This ring closes the top of a vacuum chamber round a bellows, and comes out with the bellows for service. Heights are from the valve body's top face.

- **Body, below:** chamber 26 across. A counterbore, 31.2 across and 1.5 deep, takes a 26 x 2 O-ring, which needs support on its inner side.
- **Housing, above:** a recess 34 across and 2.9 deep. Four screws pull the housing down, and their force must clamp this ring. A hub up to 15.3 across reaches into the ring.
- **Bellows:** 316L diaphragms 0.08 thick, 21 x 13, ending 3.5 below the face. A spring 11.6 across runs up through the middle.

The chamber goes from 10⁻⁷ mbar to 1.5 bar absolute, with leakage below 10⁻⁸ mbar l/s. Overpressure lifts the ring with 0.05 N/mm² x 538 mm² = 27 N. The ring also carries the protective earth from housing to body. No grease or plating. Yearly need: 2,000.

Bellows weld, vacuum seal and earth contact all fall on one part, so it is turned from 316L and left bare. Seal face, spigot, weld lip and bore are cut in one chucking, which keeps them true to each other.

- **Flange:** 33.9 across and 3 thick. The housing's recess is only 2.9 deep, so the housing stops 0.1 short of the body and the screws clamp this ring metal to metal. That also carries the earth.
- **Seal face:** it covers the 31.2 counterbore and rests on a land 1.35 wide outside it. The O-ring is squeezed from 2 to 1.5, or 25%, and no further.
- **Spigot:** 25.9 across and 2.2 long. It centres the ring in the chamber and backs the O-ring's inner side.
- **Weld lip:** 21 across and 0.3 thick, behind a groove 1 wide, so little metal draws heat from the thin diaphragm.
- **Bore:** 16, clear of hub and spring.

The part in CadQuery (millimetres):

```python
"""Top ring."""

import cadquery as cq

CHAMBER_D = 26
BELLOWS_D = 21
LIP_T, LIP_GROOVE = 0.3, 1
REGISTER_D = 34
TOP_RING_T = 3
TOP_RING_DROP = 3.5
TOP_RING_BORE = 16
EDGE = 0.3
PLAY = 0.1

SPIGOT_L = TOP_RING_DROP - LIP_T - LIP_GROOVE

register = (
    cq.Workplane("XY")
    .circle((REGISTER_D - PLAY) / 2)
    .extrude(TOP_RING_T)
    .faces(">Z").edges().chamfer(EDGE)
)
spigot = (
    cq.Workplane("XY")
    .circle((CHAMBER_D - PLAY) / 2)
    .extrude(-SPIGOT_L)
    .faces("<Z").edges().chamfer(EDGE)
)
neck = cq.Workplane("XY").circle(BELLOWS_D / 2 - LIP_GROOVE).extrude(-TOP_RING_DROP)
lip = (  # weld lip
    cq.Workplane("XY", origin=(0, 0, -TOP_RING_DROP))
    .circle(BELLOWS_D / 2)
    .extrude(LIP_T)
)

result = (
    register.union(spigot).union(neck).union(lip)
    .faces(">Z").workplane(origin=(0, 0, TOP_RING_T))
    .hole(TOP_RING_BORE)
)
```
